The shoulder motor of a robot arm sits beside its worm. Three spur gears in a row carry the drive across at 1:1. The outer two are alike, one on the motor and one on the worm, and that gear is the task.

It meshes with an idler of 20 teeth, module 1.25 and 20° pressure angle, at a centre distance of 25.05 mm. Both shafts are 10 mm in diameter, with a 3 × 3 mm key 12 mm long that stands 1.2 mm proud. Each gear runs in a round pocket, 28.2 mm across and at least 13 mm deep, between a flat floor and a flat cover. It must not scrape its teeth on either.

The motor gives 4.5 N m, and 5.6 at peak, at about 70 rpm in both directions. The gears are greased. Four are needed a year.

The outer two are alike, so the ratio is 1:1 whatever their number of teeth. The centre distance sets that number: 2 × 25 / 1.25 − 20 = 20 teeth here too, and the odd 0.05 mm is play. That makes 25 mm pitch diameter and 27.5 over the tips, inside the 28.2 mm pocket.

I use nearly the whole depth. The teeth are 12 mm wide, and an 18 mm hub stands 0.4 mm proud on each side. Only the hub can touch floor or cover, and 12.8 mm in all leaves at least 0.2 mm of play.

At 5.6 N m the teeth carry 5.6 / 0.0125 = 450 N. By the Lewis formula that bends them to 450 / (12 × 1.25 × 0.32) = 94 MPa, which is little for 42CrMo4. The steel is chosen for the flanks.

The blank is turned, the teeth are hobbed straight through, and the keyway is broached. It leaves 4.4 mm of metal up to the tooth roots. The bore is 10.02 mm, so the gear slides on by hand, and a lead-in helps it find the shaft.

The model, in FreeCAD:

```python
"""Motor gear. On the motor's shaft and on the worm alike."""

import math
import FreeCAD as App
import Part
from FreeCAD import Vector

KEYS = {10: (3, 1.8), 14: (5, 3), 17: (5, 3), 20: (6, 3.5)}  # DIN 6885: shaft -> key's side, depth in the shaft
LEAD = 0.5  # lead-in chamfer
H7 = 0.02  # by which a reamed or bored hole is over size where a standard shaft, pin or pilot slides in
KEY_ROOM = 0.3  # above a key
PRESSURE = 20
BACKLASH = 0.1
GEAR_MODULE, GEAR_TEETH, GEAR_FACE, GEAR_HUB_D, GEAR_HUB, GEAR_BORE = 1.25, 20, 12, 18, 0.4, 10


def seat(shape, z, diameter, depth):
    """Bored seat, with a lead-in."""
    bore = Part.makeCylinder(diameter / 2, depth, Vector(0, 0, z - depth))
    lead_in = Part.makeCone(diameter / 2, diameter / 2 + LEAD, LEAD, Vector(0, 0, z - LEAD))
    return shape.cut(bore).cut(lead_in)


def hub_keyway(shape, shaft, start, length):
    """DIN 6885 keyway of a hub, toward +X."""
    side, sunk = KEYS[shaft]
    return shape.cut(Part.makeBox(shaft / 2 + side - sunk + KEY_ROOM, side, length, Vector(0, -side / 2, start)))


def gear_radius(module, teeth):
    return module * teeth / 2


def polar(r, angle):
    return Vector(r * math.cos(math.radians(angle)), r * math.sin(math.radians(angle)), 0)


def gear_outline(module, teeth):
    """Involute teeth, with a tooth on +X."""
    radius, pressure = gear_radius(module, teeth), math.radians(PRESSURE)
    base, root, crest = radius * math.cos(pressure), radius - 1.25 * module, radius + module
    involute = lambda r: math.tan(math.acos(base / r)) - math.acos(base / r)
    half = lambda r: math.degrees(math.pi / 2 / teeth - BACKLASH / 2 / radius + involute(radius) - involute(max(r, base)))
    foot = max(base, root)
    flank = [foot, (foot + crest) / 2, crest]
    edges = []
    for k in range(teeth):
        a, b = k * 360 / teeth, (k + 1) * 360 / teeth
        edges.append(Part.Arc(*[polar(r, a - half(r)) for r in flank]).toShape())
        edges.append(Part.makeLine(polar(crest, a - half(crest)), polar(crest, a + half(crest))))
        edges.append(Part.Arc(*[polar(r, a + half(r)) for r in reversed(flank)]).toShape())
        gap = [polar(root, a + half(foot)), polar(root, b - half(foot))]
        if foot > root:
            gap = [polar(foot, a + half(foot)), *gap, polar(foot, b - half(foot))]
        edges.extend(Part.makePolygon(gap).Edges)
    return Part.Face(Part.Wire(edges))


GEAR_L = GEAR_FACE + 2 * GEAR_HUB


def spur_gear(bore):
    teeth = gear_outline(GEAR_MODULE, GEAR_TEETH).extrude(Vector(0, 0, GEAR_FACE))
    teeth.translate(Vector(0, 0, GEAR_HUB))
    hub = Part.makeCylinder(GEAR_HUB_D / 2, GEAR_L)
    return seat(teeth.fuse(hub).removeSplitter(), GEAR_L, bore, GEAR_L)


gear = spur_gear(GEAR_BORE + H7)
gear = hub_keyway(gear, GEAR_BORE, 0, GEAR_L)

result = gear.removeSplitter()
Part.show(result)
```
